- The handle by which a technician draws a fan module upward: 40 N, thumb on one side and finger on the other.
- Datum: middle of the carrier's top edge; x across, y back, z up.
- Carrier: two upright 1 mm steel grilles, 61 wide, outer faces at y ±20.15. Each has two eyes, 5.4 wide and 3 high, centred at x ±26, z −5. The fan between them is level with z 0 at its two 4 mm flanges. Between these, over 30 mm, it is a round shroud of 63 mm centred at z −30 and cut flat at z 0, which leaves room for fingertips under the plate's ends.
- Air opening in each grille, to be left free: a 54 mm square with corners cut by a 63.6 mm circle, centred at z −30.
- A latch's rolled end, 15 mm wide, stands at x −31 to −34; the thumb must reach it from outside and press it 6.4 mm inward, to x −24.5 to −27.5.
- Lamp: 3 mm dome at x 0, y −23.7, its 3.8 mm flange top at z −0.1. Below it a 6 mm wide, round-nosed cover runs down the front grille.
- Lid at z 6; flame rating V-0; 200,000 a year.

With 6 mm under the lid there is no room for a raised handle, so the cap is a flat 2 mm plate that is pinched from its sides. Scallops of 15.5 mm radius cut 13 mm into each end and leave a waist of 34 mm. The left one also opens the way to the latch and lets it swing in. With the thumb on the pressed latch and a finger in the right scallop, the hand spans about 45 mm.

It is moulded in PC-ABS V0. Skirts 1.7 mm thick run down both grilles, trimmed to the air opening's outline, which leaves a 3 mm strip with a lug at each end. At the root their inner faces are 0.04 mm tight on the steel, which pinches the grilles on the fan.

Each lug has a barb with a square top and a ramp below, 4.6 mm wide. It enters its eye by 0.84 mm, with 0.3 mm free above it to spring in. A 40 N pull puts about 3 MPa on each. The barbs are undercuts, so the mould needs a slide at each side.

The front edge bows out to cover the lamp, which passes a 3.2 mm hole over a socket for the cover's head. The socket's cut runs 0.1 mm past the grille's outer face, and so right through the front skirt. If it ended at that face, it would stop 0.04 mm short of the skirt's inner face and leave a film 6.5 mm wide and 2.3 mm high, too thin to mould.

The model, in FreeCAD:

```python
"""Grip cap. Its origin lies under the middle of the plate."""

import math
import FreeCAD as App
import Part
from FreeCAD import Vector

DRAFT, PLAY = 1, 0.2
FAN_DEPTH = 38
HEIGHT = 64
SHEET = 1
INSIDE = FAN_DEPTH + 0.3  # between the grilles
FACE = INSIDE / 2 + SHEET
AXIS_Z = 34
OPENING = 54
OPENING_D = 63.6
EYE_X, EYE_Z, EYE_W, EYE_H = 26, 59, 5.4, 3  # square-edged eyes for the cap's barbs, under its lugs
CAP_W, CAP_T, CAP_Y, CAP_BOW = 60.5, 2, 22.4, 28
SKIRT_W, SKIRT_T, SKIRT_H, LUG_R = 60, 1.7, 8.5, 4
SKIRT_IN = FACE - 0.04  # the skirts pinch the grilles on the fan's upper corners
SCALLOP_R, SCALLOP_X = 15.5, 32.5
SOCKET_R, SOCKET_H = 4.2, 3.2
BARB_W, BARB_L, BARB_TOP, BARB_H = EYE_W - 0.8, 0.8, EYE_Z + EYE_H / 2 - 0.3, 2.6  # with room under the eye's edge to spring in
LED_D = 3
RIB_W = 6
RIB_Y = 1.7
JOG_R = 7
JOG_ANGLE = 30
LENS_Y = RIB_Y + 2 * JOG_R * (1 - math.cos(math.radians(JOG_ANGLE)))


def prism(points, direction):
    return Part.Face(Part.makePolygon(points + points[:1])).extrude(direction)


def air_opening():
    z = AXIS_Z - HEIGHT
    disc = Part.makeCylinder(OPENING_D / 2, CAP_Y, Vector(0, 0, z), Vector(0, 1, 0))
    return disc.common(Part.makeBox(OPENING, CAP_Y, OPENING, Vector(-OPENING / 2, 0, z - OPENING / 2)))


def u_section(radius, depth):
    """A round nose toward -y, whose flanks run back with draft."""
    flare = radius + depth * math.tan(math.radians(DRAFT))
    y = -FACE - LENS_Y
    left, right = Vector(-radius, y, 0), Vector(radius, y, 0)
    back_left, back_right = Vector(-flare, y + depth, 0), Vector(flare, y + depth, 0)
    outline = [
        Part.LineSegment(left, back_left),
        Part.LineSegment(back_left, back_right),
        Part.LineSegment(back_right, right),
        Part.Arc(right, Vector(0, y - radius, 0), left),
    ]
    return Part.Face(Part.Wire([curve.toShape() for curve in outline]))


def cap_skirt():
    """The skirt over the rear grille, with a lug at each end and a square-topped barb on each lug."""
    half, lean = SKIRT_W / 2, SKIRT_H * math.tan(math.radians(DRAFT))
    skirt = prism(
        [
            Vector(-half, SKIRT_IN, 0),
            Vector(-half, SKIRT_IN + lean, -SKIRT_H),
            Vector(-half, SKIRT_IN + SKIRT_T - lean, -SKIRT_H),
            Vector(-half, SKIRT_IN + SKIRT_T, 0),
        ],
        Vector(SKIRT_W, 0, 0),
    )
    lugs = prism(
        [Vector(-half, 0, 0), Vector(lean - half, 0, -SKIRT_H), Vector(half - lean, 0, -SKIRT_H), Vector(half, 0, 0)],
        Vector(0, CAP_Y, 0),
    ).cut(air_opening())
    corners = [
        e
        for e in lugs.Edges
        if all(v.Z < 0.01 - SKIRT_H for v in e.Vertexes) and abs(e.Vertexes[0].Y - e.Vertexes[-1].Y) > 1
    ]
    skirt = skirt.common(lugs.makeFillet(LUG_R, corners))
    for x in (-EYE_X, EYE_X):
        start, top = x - BARB_W / 2, BARB_TOP - HEIGHT
        barb = prism(
            [
                Vector(start, SKIRT_IN + PLAY, top),
                Vector(start, SKIRT_IN - BARB_L, top),
                Vector(start, SKIRT_IN - BARB_L, top - 0.5),
                Vector(start, SKIRT_IN + PLAY, top - BARB_H),
            ],
            Vector(BARB_W, 0, 0),
        )
        skirt = skirt.fuse(barb)
    return skirt


front = [Vector(-CAP_W / 2, -CAP_Y, 0), Vector(0, -CAP_BOW, 0), Vector(CAP_W / 2, -CAP_Y, 0)]
scallop_y = math.sqrt(SCALLOP_R**2 - (SCALLOP_X - CAP_W / 2) ** 2)  # where the scallops meet the plate's sides
left = [Vector(-CAP_W / 2, y, 0) for y in (-scallop_y, scallop_y, CAP_Y)]
right = [Vector(CAP_W / 2, y, 0) for y in (-scallop_y, scallop_y, CAP_Y)]
outline = [
    Part.LineSegment(front[0], left[0]),
    Part.Arc(left[0], Vector(SCALLOP_R - SCALLOP_X, 0, 0), left[1]),
    Part.LineSegment(left[1], left[2]),
    Part.LineSegment(left[2], right[2]),
    Part.LineSegment(right[2], right[1]),
    Part.Arc(right[1], Vector(SCALLOP_X - SCALLOP_R, 0, 0), right[0]),
    Part.LineSegment(right[0], front[2]),
    Part.Arc(front[2], front[1], front[0]),
]
cap = Part.Face(Part.Wire([curve.toShape() for curve in outline])).extrude(Vector(0, 0, CAP_T))
cap = cap.makeFillet(1, [e for e in cap.Edges if abs(e.Vertexes[0].Z - e.Vertexes[-1].Z) > 1])
cap = cap.makeFillet(0.7, [e for e in cap.Edges if all(v.Z > CAP_T - 0.01 for v in e.Vertexes)])

skirt = cap_skirt()
cap = cap.fuse(skirt).fuse(skirt.rotated(Vector(0, 0, 0), Vector(0, 0, 1), 180))

# the socket for the rib's head
cap = cap.fuse(u_section(SOCKET_R, LENS_Y - 0.5).extrude(Vector(0, 0, -SOCKET_H)))
cap = cap.cut(u_section(RIB_W / 2 + PLAY, LENS_Y + 0.1).extrude(Vector(0, 0, -SKIRT_H)))  # right through the front skirt, to leave no film

led_hole = Part.makeCylinder(LED_D / 2 + 0.1, CAP_T, Vector(0, -FACE - LENS_Y, 0))
result = cap.cut(led_hole).removeSplitter()
Part.show(result)
```
